The front of a robot's aluminium beam needs a smooth, coloured facing over its first stretch, from the beam's end to a neighbouring panel that starts 468 mm along. The beam's face is flat and 148 mm high, with a milled rail seat at its upper edge that must stay free. Nothing loads the panel but wiping and knocks, in a hall at up to 40 °C; we need 150 a year.

This is a facing with no load to carry, so it can be a flat sheet without holes or bends, bonded to the beam. Laser cutting needs no tool, and powder coating gives the colour.

Aluminium 5052 expands with the beam. A steel sheet of this length would differ by about 0.15 mm over 30 °C, and the bond would have to take that up.

The panel is 466 mm long, which leaves a 2 mm joint to its neighbour. At 145 mm high it ends 3 mm below the rail seat, clear of the milled surface. It is 2 mm thick and weighs about 0.36 kg, so the bond carries under 4 N over some 670 cm².

CAD program (CadQuery, mm):

```python
"""Short front panel."""

import cadquery as cq

BEAM_X0 = -1710
BEAM_Z0 = 256
BEAM_Z1 = 401
PANEL_T = 2
PANEL_SEAM = -1243

length = PANEL_SEAM - BEAM_X0 - 1

result = cq.Workplane("XZ").rect(length, BEAM_Z1 - BEAM_Z0, centered=False).extrude(PANEL_T)
```
